This is the seat for the slewing ring on a grapple's welded body. Datum: the slewing axis at the top plate's upper face; x along the jaw pivots.

The ring's fixed race has a bore of 265 mm and must sit 6 mm above datum, on sixteen M12 screws from below. They lie on a radius of 154 mm, at 9, 27, 63 and 81 degrees in each quarter, with a 10 mm dowel at 0 degrees. A seal lip runs at a radius of 118 mm, 8 mm above datum. The top plate is 12.7 mm thick; two beams, 25.4 mm thick, stand under you at y = ±104 mm. You may reach 10 mm below the plate.

On the axis hangs an oil spindle with a block 54 x 66 mm (x by y), which you must turn without pushing it sideways. Its hose nuts, 24 mm across flats and centred 26 mm below datum, reach out to x = -97 mm and need a spanner. Loads: 20 kNm tilting, 3.0 kNm slewing. 300 a year.

A slewing ring wants a stiff, flat seat, and welding leaves neither. So the bed is a disc of 25.4 plate in S355, cut by plasma, let into the top plate, welded, and only then machined.

Facing leaves 22.4 under the race. A spigot, 264.9 across and 2 high, centres it, and its top is the track for the seal. Tilting puts about 4 x 20 / (16 x 0.308) = 16 kN on the worst of the sixteen screws, which pass through 13.5 holes.

The opening has a radius of 115, just inside the seal's lip, and frees the hose nuts. Flats at y = ±88 close it before the beams, so these support full plate.

Two fingers, 44 wide, reach in to 67 apart. They hold the 66 block with 0.5 a side: enough to turn it, too loose to push it off centre. They are milled in the same set-up as the seat. Two 8.5 holes in them place the bed in its jig.

CAD program (CadQuery, mm):

```python
"""Ring bed. Its underside is z = 0, so the brief's datum is at z = 16.4."""

from math import cos, radians, sin
import cadquery as cq

T25 = 25.4
CLEAR = {6: 6.6, 8: 9, 10: 11, 12: 13.5, 16: 17.5}
RACE_R = 130
RACE_GAP = 2.5
OUTER_R = 154
OUTER_ANGLES = (9, 27, 63, 81)
PILOT_LEAD_IN = 0.5
DOWEL_D = 10
BED_R, BED_BORE, BED_FLAT, BED_SPIGOT, BED_SPIGOT_HIGH = 169, 115, 88, RACE_R + RACE_GAP - 0.05, 2
BED_SKIM, BED_SKIM_R, FINGER_W, FINGER_PLAY = 1, 88, 44, 0.5  # two fingers turn the oil spindle without pushing it aside
BED_JIG, BED_JIG_D = [(0, -64), (0, 64)], 8.5  # holes that place and clamp the bed in its jig
BLOCK = (54, 66)


def polar(r, angle, about=(0, 0)):
    return about[0] + r * cos(radians(angle)), about[1] + r * sin(radians(angle))


RACE_SCREWS = [polar(OUTER_R, 90 * k + angle) for k in range(4) for angle in OUTER_ANGLES]
DOWEL = (OUTER_R, 0)
BED_SEAT = T25 - BED_SKIM - BED_SPIGOT_HIGH
FINGER_GAP = BLOCK[1] + 2 * FINGER_PLAY


def bed_blank(gap):
    """The ring bed's blank, with this gap between its fingers. It is open round the oil spindle's hose nuts."""
    fingers = (
        cq.Workplane("XY")
        .pushPoints([(0, gap / 2 + BED_FLAT / 2), (0, -gap / 2 - BED_FLAT / 2)])
        .rect(FINGER_W, BED_FLAT)
        .extrude(T25)
    )
    opening = (
        cq.Workplane("XY")
        .circle(BED_BORE)
        .extrude(T25)
        .intersect(cq.Workplane("XY").rect(2 * BED_R, 2 * BED_FLAT).extrude(T25))
        .cut(fingers)
        .edges("|Z")
        .filter(lambda e: abs(e.Center().y) > BED_FLAT - 1)
        .fillet(10)
    )
    return cq.Workplane("XY").circle(BED_R).extrude(T25).cut(opening)


top = T25 - BED_SKIM
skim = (
    cq.Workplane("XZ")
    .polyline([(BED_SKIM_R, T25), (BED_SKIM_R, top), (BED_SPIGOT - PILOT_LEAD_IN, top), (BED_SPIGOT, top - PILOT_LEAD_IN), (BED_SPIGOT, BED_SEAT),
               (BED_R, BED_SEAT), (BED_R, T25)])
    .close()
    .revolve(360, (0, 0, 0), (0, 1, 0))
)
part = bed_blank(FINGER_GAP).cut(skim)
for points, d in ((RACE_SCREWS, CLEAR[12]), ([DOWEL], DOWEL_D), (BED_JIG, BED_JIG_D)):
    part = part.copyWorkplane(cq.Workplane("XY", origin=(0, 0, T25))).pushPoints(points).hole(d)

result = part
```
